A hollow ball, 136 mm across, hangs just above the ground ahead of a walking robot and is pushed aside by stones with some 15 N; this is its upper half, one a year. Heights are from the ball's centre. The lower half ends at z = 0 with a raised ring, 130 mm outside and 8 mm high, that must be located and joined for good. A collar with a 46.2 mm socket, 25.5 mm deep, stands on the part at z = 61 and is joined to it for good too, and a 35 mm stem slides freely down through both into the ball. It works in sun and rain.

The half must be light, round and easy to glue at both ends. PVC turns cleanly, bonds well with solvent cement and stands rain.

The dome has a 5 mm wall. It is cut flat at z = 61 as a seat for the collar, and the room inside is flat at z = 56, so the wall stays 5 mm there. A neck, 46 mm outside and 25 mm long, enters the collar's socket with 0.2 mm of play for glue. Its 36 mm bore clears the stem by 0.5 mm all round and leaves a 5 mm wall.

The neck also serves the lathe: neck and outside are turned first, then the part is held by the neck and bored out.

At the rim, a recess 130.2 mm wide and 8.5 mm deep takes the lower half's ring. The half millimetre of extra depth lets the outer edges close. The wall beside the recess is the thinnest place, at 2.4 mm.

The model, in build123d:

```python
"""Ball top."""

import math
from build123d import *

EDGE = 0.5  # extra depth of the recess beyond the lower half's ring
STEM_D = 35
BALL_D = 136
BALL_WALL = 5
BALL_LAP = 8
BALL_LAP_D = 130
BALL_NECK_D, BALL_NECK_Z, BALL_SEAT_Z, BALL_BORE = 46, 86, 61, STEM_D + 1


def sin(a):
    return math.sin(math.radians(a))


def cos(a):
    return math.cos(math.radians(a))


ON = (Align.CENTER, Align.CENTER, Align.MIN)


def half_section(*points):
    """A turned piece's section from (diameter, z) corners; a third number is a chamfer on that corner."""
    spots, outline = [Vector(p[0] / 2, p[1]) for p in points], []
    for k, (point, spot) in enumerate(zip(points, spots)):
        sides = (spots[k - 1], spots[(k + 1) % len(spots)])
        outline += [spot + (side - spot).normalized() * point[2] for side in sides] if len(point) > 2 else [spot]
    return Plane.XZ * Face(Wire.make_polygon(outline))


def ball_room(way, depth):
    """The section of the room in a half of the ball, flat at that depth."""
    r = BALL_D / 2 - BALL_WALL
    rim = Vector(math.sqrt(r * r - depth * depth), way * depth)
    arc = Edge.make_three_point_arc((r, 0), (r * cos(30), way * r * sin(30)), rim)
    return Plane.XZ * Face(Wire([arc, *Wire.make_polygon([rim, (0, way * depth), (0, 0), (r, 0)], close=False).edges()]))


with BuildPart() as half:
    Sphere(BALL_D / 2)
    with Locations((0, 0, BALL_SEAT_Z)):
        Box(BALL_D, BALL_D, BALL_D, align=ON, mode=Mode.SUBTRACT)
    revolve(half_section((0, BALL_SEAT_Z), (BALL_NECK_D, BALL_SEAT_Z), (BALL_NECK_D, BALL_NECK_Z, 1), (0, BALL_NECK_Z)), Axis.Z)
    split(bisect_by=Plane.XY)
    revolve(ball_room(1, BALL_SEAT_Z - BALL_WALL), Axis.Z, mode=Mode.SUBTRACT)
    Cylinder(BALL_LAP_D / 2 + 0.1, BALL_LAP + EDGE, align=ON, mode=Mode.SUBTRACT)
    Hole(BALL_BORE / 2)

result = half.part
```
